Five leads enter each hollow arm of a spray drone through a round bore in the centre frame. This part shuts the bore against spray and holds the leads, so that no pull from the folding arm reaches their plugs.

The bore is 44 mm across and opens in a flat metal face 60 mm wide and 80 high. It runs on far deeper than you need. Four power leads are 6.5 mm thick and one signal lead is 5 mm. Their centres lie on a 13 mm radius round the bore's axis, 72° apart, with the signal lead at the top. The leads are finished before this part goes on, and their plugs are much larger than the leads.

It must push in by hand and come out again for repair. Expect rain, soot and -10 to 40 °C. Four per aircraft, 800 a year.

A soft plug can do both jobs if the bore squeezes it onto the leads. It is pressed from EPDM, which stands weather and stays elastic in frost.

The plug is 45.4 mm across for the 44 mm bore and 12 mm long. The lead holes match the leads exactly, so the 1.4 mm of squeeze closes them and makes the grip. Between neighbouring holes at least 8.7 mm of rubber remains, and about 6.4 mm out to the rim.

Finished plugs won't pass the holes, so each hole is slit to the rim with a knife and the seal is laid round the leads. The bore then holds the slits shut. A 49 mm flange, 2 mm thick, stops the plug at the face and gives fingers an edge to pull. The mould parts at this flange, which keeps flash off the sealing band. A 1 mm chamfer starts the plug in the bore.

CAD program (build123d, mm):

```python
"""Root seal. Shuts the root's bore and grips the leads, so that no pull reaches their plugs. Along z, outward; y is up."""

import math
from build123d import *

TUBE_D = 50
ROOT_WALL = 3
EDGE_BREAK = 1
POWER_D = 6.5
SIGNAL_D = 5
RING_SEAL = 13
RING_ANGLES = {(1, 1): 18, (1, -1): -54, (-1, 1): 234, (-1, -1): 162, "signal": 90}
SEAL_L, SEAL_GRIP, SEAL_FLANGE, SEAL_FLANGE_T = 12, 1.4, 49, 2
LOW = (Align.CENTER, Align.CENTER, Align.MIN)
HIGH = (Align.CENTER, Align.CENTER, Align.MAX)


def sin(degrees):
    return math.sin(math.radians(degrees))


def cos(degrees):
    return math.cos(math.radians(degrees))


with BuildPart() as seal:  # slit with a knife from each hole to the rim, to go round the finished leads
    Cylinder((TUBE_D - 2 * ROOT_WALL + SEAL_GRIP) / 2, SEAL_L, align=LOW)
    chamfer(seal.edges().group_by(Axis.Z)[-1], EDGE_BREAK)
    Cylinder(SEAL_FLANGE / 2, SEAL_FLANGE_T, align=HIGH)
    for lead, angle in RING_ANGLES.items():
        with Locations((RING_SEAL * cos(angle), RING_SEAL * sin(angle))):
            Hole((SIGNAL_D if lead == "signal" else POWER_D) / 2)

result = seal.part
```
